The main circuit board of a laboratory leg prosthesis, 76 wide and 100 high, needs a mount on the knee's side plate. It should also take the tug of two tethers, which people will trip over.

From the board's centre, rearward then upward, in mm:
- board holes for M3: (−33, 45), (33, 45), (−33, −8), (33, 8), (−16, −45), (16, −45);
- M3 threads in the side plate: (−26, −33), (−2, −1), (−26, 35);
- a screw head, 9.5 across, stands on the plate at (−10, −54);
- the power cord, 6 across, leaves its plug upward near (31, 37), and the data cord, 4 across, downward near (30, −47). Both run about 18 above the side plate, and P-clips hold them 3 to 4 above their foot.

Solder pins on the board's back must not touch live metal or screw heads. Three a year.

A tug must go into the leg's frame and not into solder joints, so clip posts and board posts share one metal plate, screwed to the side plate. It is milled from 7075 and anodised, which insulates it under the board.

The plate is 2.5 thick. Six posts, 7 across, hold the board 6 above the side plate. That leaves 3.5 behind it, room for the flat button heads of the mounting screws.

Two arms reach out beyond the board's edge, rearward at the top and downward at the bottom. Each carries a post 9 across and 15 high, tapped M3, at (53, 43) and (39, −58). At that height a P-clip holds each cord about level with its plug.

A window, 14 × 60, takes out metal that carries little. A small bite in the lower edge clears the screw head on the side plate.

The model, in FreeCAD:

```python
"""Board carrier."""

import FreeCAD as App
import Part
from FreeCAD import Vector
from math import acos, atan2, ceil, cos, hypot, pi, sin

KNEE_Y = 16
KNEE_Z = 505
PITCH = {2: 0.4, 2.5: 0.45, 3: 0.5, 4: 0.7, 5: 0.8, 6: 1, 8: 1.25}  # ISO 261, coarse
CLEAR = {2: 2.4, 2.5: 2.9, 3: 3.4, 4: 4.5, 5: 5.5, 6: 6.6}  # ISO 273, medium
CARRIER_SCREWS = [(-18, -130), (6, -98), (-18, -62)]
LOCK_PIVOT = (-2, -151)
MAIN_BOARD, MAIN_BOARD_AT, CARRIER_T, CARRIER_H = (76, 100), (24, 408), 2.5, 6
MAIN_HOLES = [(-33, 45), (33, 45), (-33, -8), (33, 8), (-16, -45), (16, -45)]
CLIP_POSTS = [(53, 43), (39, -58)]
POST_HEIGHT = 15
Z = Vector(0, 0, 1)


def wrap(circles):
    """The outline of a band drawn counter-clockwise round circles (u, v, r); it passes a negative radius as a hollow."""
    spans = []
    for (u0, v0, r0), (u1, v1, r1) in zip(circles, circles[1:] + circles[:1]):
        out = atan2(v1 - v0, u1 - u0) - acos((r0 - r1) / hypot(u1 - u0, v1 - v0))
        spans.append((out, Vector(u0 + r0 * cos(out), v0 + r0 * sin(out), 0), Vector(u1 + r1 * cos(out), v1 + r1 * sin(out), 0)))
    edges = []
    for (u, v, r), (before, _, start), (after, end, onward) in zip(circles, spans[-1:] + spans, spans):
        turn = (after - before) % (2 * pi) if r > 0 else -((before - after) % (2 * pi))
        if r and 1e-6 < abs(turn) < 2 * pi - 1e-6:
            middle = Vector(u + r * cos(before + turn / 2), v + r * sin(before + turn / 2), 0)
            edges.append(Part.Arc(start, middle, end).toShape())
        edges.append(Part.LineSegment(end, onward).toShape())
    return Part.Face(Part.Wire(edges))


def panel(u, v, width, height, r):
    a, b = width / 2 - r, height / 2 - r
    return wrap([(u - a, v - b, r), (u + a, v - b, r), (u + a, v + b, r), (u - a, v + b, r)])


def plate(outline, thickness):
    return outline.extrude(Z * thickness)


def holes(points, out, *steps):
    """Holes from the face that looks along out; steps as (diameter, depth)."""
    return [Part.makeCylinder(d / 2, depth, Vector(*p), out * -1) for p in points for d, depth in steps]


def tapped(points, out, d, engaged):
    """Blind threads for screws that go in by engaged."""
    thread = ceil(2 * (engaged + 1.5 * PITCH[d]) + 0.2) / 2
    return holes(points, out, (d, thread), (round(d - PITCH[d] + 0.01, 1), ceil(2 * (thread + 1.6 * PITCH[d])) / 2))


def on_level(z, points):
    return [(x, y, z) for x, y in points]


frame = [(y + KNEE_Y - MAIN_BOARD_AT[0], z + KNEE_Z - MAIN_BOARD_AT[1]) for y, z in CARRIER_SCREWS]
u, v = MAIN_BOARD[0] / 2 - 5, MAIN_BOARD[1] / 2 - 5
part = plate(wrap([(-u, -v, 5), (u - 8, -v - 11, -6), (*CLIP_POSTS[1], 5), (u + 11, 6 - v, -6), (u + 11, v - 16, -6),
                   (*CLIP_POSTS[0], 5), (u, v, 5), (-u, v, 5)]), CARRIER_T)
part = part.cut(plate(panel(21, 0, 14, MAIN_BOARD[1] - 40, 5), CARRIER_T))

bosses = [Part.makeCylinder(3.5, CARRIER_H, Vector(*p)) for p in on_level(0, MAIN_HOLES)]
posts = [Part.makeCylinder(4.5, POST_HEIGHT, Vector(*p)) for p in on_level(0, CLIP_POSTS)]
part = part.multiFuse(bosses + posts).removeSplitter()

tools = holes(on_level(CARRIER_H, MAIN_HOLES), Z, (3, CARRIER_H))
tools += tapped(on_level(POST_HEIGHT, CLIP_POSTS), Z, 3, 4.5)
tools += holes(on_level(CARRIER_T, frame), Z, (CLEAR[3], CARRIER_T))
tools += holes([(LOCK_PIVOT[0] + KNEE_Y - MAIN_BOARD_AT[0], LOCK_PIVOT[1] + KNEE_Z - MAIN_BOARD_AT[1], 0)], -Z, (10.5, 3))
for tool in tools:
    part = part.cut(tool)

result = part.removeSplitter()
Part.show(result)
```
